Two of these side plates, 300 a year, form the root of a glazing robot's lifting boom. Measure from the boom's pivot, x along the boom and y up.

- Pivot: a boss of 60 mm diameter, welded through both plates.
- Lift cylinder: a 30 mm pin at (467, -116). It pushes with up to 50 kN, shared by the two plates, at worst square to the boom.
- Telescope cylinder: a 25 mm pin at (-30, 207), with 22 kN shared along the boom.
- Boom tube: 120 mm high, centred at y 92. Its rear end is at x -85 at that height, and leans back 22° towards the top. Packers on its sides end at about x 144 at their lower edge, and your inner face is welded to them, 42 mm from the machine's middle.

The post's plates begin 55 mm from the middle, and the root swings between them. All three bores must line up across the pair.

Between 42 and 55 mm from the middle there is room for a 12 mm plate with 1 mm of play. It is laser-cut from S355.

The long lever to the lift cylinder decides the outline. It bends most just ahead of the packers, 300 mm from the pin, where the plate is 139 mm deep: 25 kN × 300 mm / (12 × 139² / 6) = 194 MPa, a little over half of yield. From there it tapers to a 42 mm radius round the pin. A 20 mm radius eases the inner corner, where a sharp one would start a crack.

The 30 mm pin bears directly in the plate at 25,000 / (30 × 12) = 69 MPa, so no ring is needed. The boss's hole is 60.4 mm, to slip over it for welding. The bores are finished in line after welding. Pin holes cut at their finished size would leave nothing to bore, so the laser cuts them 2 mm smaller, at 28 and 23 mm. Two 6.6 mm holes hold the plate on the mill.

The model, in CadQuery:

```python
"""Root plate."""

import math
import cadquery as cq

PLATE = 12
SLOT_PLAY = 0.4  # round a tab or boss that is welded into a cut opening
FIXTURE_D = 6.6  # holes that hold a large plate on the mill
BORE_STOCK = 2  # off the diameter of a pin hole that is bored in line after welding
BOOM_V = 92
BOOM_REAR = -85
ROOT_RAKE = 22
LEVER_PIN = (467, -116)
TELE_FOOT = (-30, 207)


def tan(degrees):
    return math.tan(math.radians(degrees))


def belt(*corners):
    """The wire of a line drawn anticlockwise round corners (x, y, r): a lobe, a hollow if r < 0, a sharp corner without r."""
    corners = [(*c[:2], c[2] if len(c) > 2 else 0) for c in corners]
    runs = []
    for (ax, ay, ra), (bx, by, rb) in zip(corners, corners[1:] + corners[:1]):
        length = math.hypot(bx - ax, by - ay)
        out = math.atan2(by - ay, bx - ax) - math.acos((ra - rb) / length)
        u, v = math.cos(out), math.sin(out)
        runs.append(((ax + u * ra, ay + v * ra), (bx + u * rb, by + v * rb)))
    outline = cq.Workplane("XY").moveTo(*runs[0][0])
    for (_, b), (c, _) in zip(runs, runs[1:] + runs[:1]):
        outline = outline.lineTo(*b)
        if math.dist(b, c) > 1e-6:
            outline = outline.tangentArcPoint(c, relative=False)
    return outline.close()


def raked(u, v):
    """The point at height v on a line through (u, BOOM_V) that leans back like the boom tube's rear end."""
    return (u - (v - BOOM_V) * tan(ROOT_RAKE), v)


ROOT_FIXTURE = [(-30, BOOM_V), (90, BOOM_V)]

result = (
    belt((0, 0, 56), (240, -20, 130), (*LEVER_PIN, 42), (172, 28, -20), (*raked(88, 208), 24), (*raked(BOOM_REAR + 46, 182), 50))
    .pushPoints([(0, 0)]).circle((60 + SLOT_PLAY) / 2)
    .pushPoints([LEVER_PIN]).circle((30 - BORE_STOCK) / 2)
    .pushPoints([TELE_FOOT]).circle((25 - BORE_STOCK) / 2)
    .pushPoints(ROOT_FIXTURE).circle(FIXTURE_D / 2)
    .extrude(PLATE)
)
```
